Four push keys pass through a plastic panel on a laboratory freezer, and wiping with 70% ethanol must not wet the circuit board behind. The keys are 7.5 mm round and move 0.3 mm against 2.5 N switches. Taking the third key as origin, the others are at (-16, 10), (-16, -10) and (14, 0) mm. The panel's holes are 9.5 mm at its flat back. Behind that face the full key diameter continues for only 1.4 mm. The seal must not hold a key down.

With 1.4 mm of depth and a 0.3 mm stroke, a thin flat diaphragm is enough; there is no room for moulded bellows. I use 0.25 mm EPDM sheet, which resists ethanol, glued to the back of the panel. The shape is flat, so a simple rule die cuts it.

One piece serves all four keys. Its holes are 7.3 mm, 0.2 mm smaller than the keys, so the rubber grips each one all round. Between key and panel hole 1 mm of rubber is free to flex. It follows the short stroke without sliding, but over so short a span 0.5 mm would not be soft. At 60 Shore A (E about 3.6 MPa) the 0.3 mm stroke would then take about 0.9 N if the rubber can tilt at the key and 2.2 N if it can't, on top of the switch's 2.5 N. The panel also goes on over the keys and drags the rubber forward; left bent that way, it presses them in with a like force, and at 0.5 mm it could hold one down. At 0.25 mm the same bend takes 0.5 N or less. A switch returns with less force than it takes to press, and many 2.5 N ones are sure of only about 0.5 N, which would leave no margin. So I ask the circuit board's designer for switches with a return force of at least 1 N, twice what the rubber presses with; then the key comes up again.

The outline is 52 × 38 mm with 2 mm corners, centred 1 mm to the left of the third key so that both ends have the same margin. Outside the panel's holes at least 4.2 mm is left to glue. Between the two closest holes there is 4.5 mm.

The model, in build123d:

```python
"""Key seal."""

from build123d import *

DRAFT = 1.5
KEYS = ((40, -4), (40, -24), (56, -14), (70, -14))
KEY_D = 7.5
KEY_SEAL_T = 0.25  # thicker rubber could hold a key down
CUT = Mode.SUBTRACT


def rod(d, z0, z1, centre=(0, 0), mode=Mode.ADD):
    with Locations((*centre, (z0 + z1) / 2)):
        Cylinder(d / 2, abs(z1 - z0), mode=mode)


def drafted(sketch, height, mode=Mode.ADD, draft=DRAFT):
    """Extrudes along z, narrowing as it goes."""
    for face in sketch.faces():
        extrude(face if face.normal_at().Z * height > 0 else -face, abs(height), taper=draft, mode=mode)


def pad(w, h, r, z0, z1, centre=(0, 0), mode=Mode.ADD, draft=DRAFT):
    """A rounded rectangle, w by h at z0, narrowing toward z1."""
    with BuildSketch(Plane.XY.offset(z0)) as root:
        with Locations(centre):
            RectangleRounded(w, h, r)
    drafted(root.sketch, z1 - z0, mode, draft)


with BuildPart() as p:
    pad(52, 38, 2, 0, KEY_SEAL_T, (KEYS[2][0] - 1, KEYS[2][1]), draft=0)
    for key in KEYS:
        rod(KEY_D - 0.2, 0, KEY_SEAL_T, key, CUT)

result = p.part
```
